One bar must move all twelve pistons of a pipette alike: 15.9 mm for 200 µl, within 1%. Heights are from the piston heads' tops at rest, x from the middle.

- Piston heads: 3.6 mm, 1.6 thick, 9 mm pitch. They float 0.1 mm sideways, without end play.
- Three flat spring clips press the heads up. Holes for their 2 x 6 mm tapping screws: x ±9, ±27, ±45, 2.8 mm behind the row. The forks need 0.25 mm of bend.
- Pushrod: M3 x 0.5 stud, 7.5 long, under a 5 mm shoulder at +7.5.
- Two springs, 4.1 mm outside, round fixed 3 mm shafts at x ±18. They push up at +18.5 with at most 6.8 N, changing by 2.9 N over 15.9 mm.
- Travel: 17.5 up, 3.5 down. A shelf at +25 stops the bar; its 8.6 mm openings pass the spring seats.

Room: 111 mm long, 5.6 ahead of the row, 6 behind; above the shelf's openings, up to +37.7. Steam at 121 °C. 3,000 a year.

If the bar bends, the end channels draw a different dose, so stiffness decides the section. It is a trough 106 mm long, 10.4 wide and 8 high, with a 2 mm floor and walls of about 1.5 mm. Injection moulded in PPS-GF40 (about 14 GPa), it keeps its shape in steam. The springs' change of 2.9 N at 18 mm moves the end pistons by 2.9 x 18² x (3 x 49.5 - 18) / (6 x 14,000 x 215) = 0.007 mm, or 0.04% of the stroke.

Two 8 mm towers reach up over the springs, which gives them length without raising the bar. Their 3.4 mm holes clear the shafts by 0.2 mm all round, so the shafts only stop the bar from turning.

The heads sit in 3.8 mm seats, 0.5 deep, and stand out 1.1 mm. The clips' pads are 0.85 mm high, which leaves the 0.25 mm of bend. The central hub is cored, then tapped M3 for the pushrod.

The model, in FreeCAD:

```python
"""Crossbar. Heights count from its floor's underside, 0.5 mm below the piston heads' tops; y points to the back."""

import math

import FreeCAD as App
import Part
from FreeCAD import Vector

DRAFT = 0.6
PILOT_D = 1.7
BOSS_D = 4.4
CHANNELS, PITCH = 12, 9
CHANNEL_X = [PITCH * (i - (CHANNELS - 1) / 2) for i in range(CHANNELS)]
PISTON_HEAD_D = 3.6
HEAD_SEAT = 0.5
BAR_L = 106
BAR_W = 10.4
BAR_H = 8
HUB_D = 8
TOWER_H = 20.4
TOWER_ROOF = 1.4
CLIP_PAD = 0.85
CLIP_X = (-4 * PITCH, 0, 4 * PITCH)
CLIP_SCREW_Y = 2.8
CLIP_SCREWS = [(x + side * PITCH, CLIP_SCREW_Y) for x in CLIP_X for side in (-1, 1)]
GUIDE_X = (-2 * PITCH, 2 * PITCH)
GUIDE_D = 3
RETURN_SPRING_D = 4.1
STUD_D = 3


def post(d, length, x=0, y=0, z=0, way=1, taper=DRAFT):
    """A round boss or hole that narrows away from its base, up or down."""
    base, axis = Vector(x, y, z), Vector(0, 0, way)
    if not taper:
        return Part.makeCylinder(d / 2, length, base, axis)
    end = d / 2 - length * math.tan(math.radians(taper))
    return Part.makeCone(d / 2, end, length, base, axis)


def outline(w, h, r, z):
    """A rectangle with round corners."""
    x, y = w / 2 - r, h / 2 - r
    corners = [(x, y), (-x, y), (-x, -y), (x, -y)]
    arcs = [
        Part.makeCircle(r, Vector(cx, cy, z), Vector(0, 0, 1), 90 * i, 90 * i + 90)
        for i, (cx, cy) in enumerate(corners)
    ]
    edges = []
    for i, arc in enumerate(arcs):
        following = arcs[(i + 1) % 4]
        edges += [arc, Part.makeLine(arc.Vertexes[-1].Point, following.Vertexes[0].Point)]
    return Part.Wire(edges)


def pad(w, h, length, r, z=0, taper=DRAFT):
    """An oblong boss or pocket that narrows away from its base."""
    inset = length * math.tan(math.radians(taper))
    base = outline(w, h, r, z)
    end = outline(w - 2 * inset, h - 2 * inset, r - inset, z + length)
    return Part.makeLoft([base, end], True, True)


drilled = True

bar = pad(BAR_L, BAR_W, BAR_H, 2)
bar = bar.cut(pad(BAR_L - 3.2, BAR_W - 3.2, BAR_H, 0.6, z=2, taper=-DRAFT))

bosses = []
holes = []
for x in GUIDE_X:  # towers over the return springs; their shafts only keep the bar from turning
    bosses.append(post(HUB_D, TOWER_H, x))
    holes.append(post(RETURN_SPRING_D + 0.65, TOWER_H - TOWER_ROOF, x))
    holes.append(post(GUIDE_D + 0.4, TOWER_H, x, taper=0))
bosses.append(post(HUB_D, BAR_H))
if drilled:
    holes.append(post(STUD_D, BAR_H, taper=0))
else:
    holes.append(post(STUD_D - 1, BAR_H, taper=-1))
for x in CHANNEL_X:  # seats in which the piston heads float
    holes.append(post(PISTON_HEAD_D + 0.2, HEAD_SEAT, x))
for x, y in CLIP_SCREWS:
    bosses.append(post(BOSS_D, BAR_H - 2, x, y))
    bosses.append(post(BOSS_D, CLIP_PAD, x, y, way=-1))
    holes.append(post(PILOT_D, BAR_H + CLIP_PAD - 2, x, y, -CLIP_PAD, taper=0))

bar = bar.multiFuse(bosses).removeSplitter()
for hole in holes:
    bar = bar.cut(hole)

result = bar.removeSplitter()
Part.show(result)
```
